A sliding ram is needed for the breech of a marshmallow blaster. It pushes each marshmallow (up to 14 mm across) forward along the pump's axis and works the gate that feeds the next, while the pump's air passes it in both directions.

With x measured back from the nose, y up from the pump's axis and z sideways from it, its face moves from x = 22.5 (forward) to 36.5. It runs in a 12.6 mm hole through a plate at x = 36.5 to 39.3; a window beside the hole reaches y = 9.9 and z = 8.05. The gate has a 3.4 mm slot from (19, 8) to (33, 20) when up, in a cheek between z = 8.05 and 9.65. Beyond the cheek, a groove in the chute's wall leaves room for a pin's end to z = 11.4. Moving it takes up to about 5 N.

The only drive is a rubber grommet of 4 mm bore in the piston, its rear face travelling from x = 60 to 210 and back. Its friction varies, yet the gate must have moved by the end of each pull. The ram touches food; 50,000 are needed yearly.

Air has to pass, so the head is a cross of 2 mm webs, 12 mm over and 18 mm long, which the round hole still guides. A horn beside it carries a 3 mm pin for the gate's slot. Ahead of the face the horn is cut to a 2 mm strip more than 8 mm from the axis, which clears a 14 mm marshmallow.

The tail runs back through the grommet for the whole stroke, so it ends 194 mm behind the ram's face. At 4.4 mm the tail stretches the 4 mm bore and is dragged along by friction, an estimated 5 N. That can fall short, so from x = 194 the tail steps up to 5 mm over a 1 mm ramp. A grommet that has slipped meets this shoulder 16 mm before the pull ends and takes the ram with it. The tip is tapered so that the grommet can be pushed on.

Food-grade ABS, moulded in a two-plate tool parted along the tail. The horn's front face leans back to x = 22.7 at its foot, so that the tool can draw from under the strip. If the flat web's front edge ran straight out at x = 22.5, it would stand up to 0.17 mm ahead of that face, an undercut that would catch in the tool. From y = 6 outward the edge is therefore set back 0.2 mm, to x = 22.7.

The part in CadQuery (millimetres):

```python
"""Bolt. It goes back as the pull begins, and a marshmallow drops in front of it. As the push begins it rams that one into the choke, and the air passes between its webs.
If the grommet slips on the tail, it meets the shoulder and takes the bolt back as the pull ends; if the gate is blocked, it rides over"""

import cadquery as cq

WALL = 2
CORE_DRAFT = 0.6
PLAY = 0.2
CHUTE_X, CHUTE_L, CHUTE_W = 15.5, 21, 20.2  # longer and wider than a marshmallow's diagonal
CHUTE_BACK = CHUTE_X + CHUTE_L
BOLT_D, BOLT_L, BOLT_HEAD_L, BOLT_TRAVEL, TAIL_D, HORN_W = 12, 194, 18, 14, 4.4, 3.4
GROMMET_T = 1.5
TAIL_END_D, SHOULDER_L, PICK_UP = 5, 1, 2  # the tail's thicker end, the ramp up to it, and how far the grommet runs on to that at full stroke
GATE_W = 19.3
GATE_T = 1.6
CAM_X, CAM_Y, CAM_PIN, CAM_GROOVE = 19, 8, 3, 1.5  # the pin runs through the gate's slot, in a groove in the chute's wall
BOLT_X = CHUTE_BACK - BOLT_TRAVEL
CHEEK_Z = GATE_W / 2 - GATE_T
HORN_Z = CHEEK_Z - PLAY
STROKE = 150
PISTON_X = 57
ROD_X = PISTON_X + GROMMET_T


def turned(*outline):
    """Revolves an outline about the x axis; its corners are (x, diameter)."""
    points = [(x, d / 2) for x, d in outline]
    return cq.Workplane("XY").polyline(points).close().revolve(360, (0, 0, 0), (1, 0, 0))


end, shoulder = BOLT_X + BOLT_L, ROD_X + GROMMET_T + STROKE - BOLT_TRAVEL - PICK_UP

# the horn that carries the pin
horn_l = BOLT_X + BOLT_HEAD_L - CAM_X
horn = (
    cq.Sketch()
    .push([(CAM_X - HORN_W / 2 + horn_l / 2, CAM_Y)])
    .rect(horn_l, HORN_W)
    .reset()
    .vertices()
    .fillet(HORN_W / 3)
)
bolt = cq.Workplane("XY").placeSketch(horn).extrude(HORN_Z, taper=CORE_DRAFT)
bolt = bolt.cut(
    cq.Workplane("XZ")
    .polyline([(0, 0), (BOLT_X + PLAY, 0), (BOLT_X, HORN_Z - WALL), (0, HORN_Z - WALL)])
    .close()
    .extrude(-2 * CAM_Y)
)
pin = (
    cq.Workplane("XY", origin=(CAM_X, CAM_Y, HORN_Z))
    .circle(CAM_PIN / 2)
    .extrude(CHUTE_W / 2 + CAM_GROOVE - 2 * PLAY - HORN_Z)
)

# the head's two webs
flat_web = (
    cq.Workplane("XY")
    .moveTo(BOLT_X, -BOLT_D / 2)
    .rect(BOLT_HEAD_L, BOLT_D / 2 + CAM_Y + HORN_W / 2, centered=False)
    .extrude(WALL / 2, both=True)
)
flat_web = flat_web.cut(  # set back to the foot of the horn's front face, so that the tool draws from under the strip
    cq.Workplane("XY")
    .moveTo(0, BOLT_D / 2)
    .rect(BOLT_X + PLAY, CAM_Y, centered=False)
    .extrude(WALL, both=True)
)
upright_web = (
    cq.Workplane("XY")
    .moveTo(BOLT_X + BOLT_HEAD_L / 2, 0)
    .rect(BOLT_HEAD_L, WALL)
    .extrude(BOLT_D / 2, both=True, taper=CORE_DRAFT)
)

tail = turned((CHUTE_BACK, 0), (CHUTE_BACK, WALL), (BOLT_X + BOLT_HEAD_L, TAIL_D), (shoulder, TAIL_D),
              (shoulder + SHOULDER_L, TAIL_END_D), (end - TAIL_D, TAIL_END_D), (end, TAIL_D / 2), (end, 0))

result = bolt.union(pin).union(flat_web).union(upright_web).union(tail)
```
